Each hinge of a small robot's plastic track turns on one of these pins. It is pushed in by hand tools from the track's outer side, and must come out again with a punch. Datum: the track's inner edge, x = 0.

- Own link: 1.1 mm eyes at x = 0 to 4.65 and 38.35 to 40.9. Then a recess, 1.7 mm across, to x = 41.3. The pin must hold here.
- Next link: 1.2 mm bores between x = 4.9 and 38.1, which turn on the pin.
- Between the outer eyes the bores are open grooves, so the pin is bare on the track's inside.
- Nothing may stand out past x = 0 or 41.3.
- Track pull up to 7 N.
- Dusty floors, sometimes damp from mopping.
- 288,000 a year.

At this number a pin has to come from wire with no cutting beyond its length. I head it from 1 mm stainless 304, which does not rust where it lies bare. If one bore took the whole 7 N, the shear would be only 7 / 0.785 = 9 MPa.

The hold is at the outer end only, so the rest slides through freely. A knurl 2.2 mm long with a mean diameter of 1.14 mm sits 0.04 mm tight in the 1.1 mm eye. That may relax as the plastic creeps, and should be tested.

A head of 1.6 mm, 0.3 mm high, stops the push in the recess and ends 0.1 mm below the edge. With a total length of 41 mm, the tip stays 0.2 mm inside the other edge, where a punch can find it.

The tip tapers to 0.5 mm over 0.8 mm, so it finds each eye in turn.

The part in CadQuery (millimetres):

```python
"""Track pin. z runs from its tip to its head, along the track's x; z = 0 is the tip, which lies at x = 0.2 when fitted."""

import cadquery as cq

PIN_D = 1
PIN_L = 41
KNURL_D, KNURL_L = 1.14, 2.2  # mean diameter of a diamond knurl: 0.04 tight, 3.6 % of the eye's bore
POINT_D, POINT_L, PIN_HEAD_D, PIN_HEAD_H = 0.5, 0.8, 1.6, 0.3  # the point finds the eyes, the head stops the press
EYE_CHAMFER = 0.2
PIN_NECK = PIN_L - PIN_HEAD_H
PIN_OUTLINE = [(0, 0), (POINT_D / 2, 0), (PIN_D / 2, POINT_L), (PIN_D / 2, PIN_NECK - KNURL_L - EYE_CHAMFER), (KNURL_D / 2, PIN_NECK - KNURL_L),
               (KNURL_D / 2, PIN_NECK), (PIN_HEAD_D / 2, PIN_NECK), (PIN_HEAD_D / 2, PIN_L), (0, PIN_L)]

pin = cq.Workplane("XZ").polyline(PIN_OUTLINE).close().revolve(360, (0, 0), (0, 1))

result = pin
```
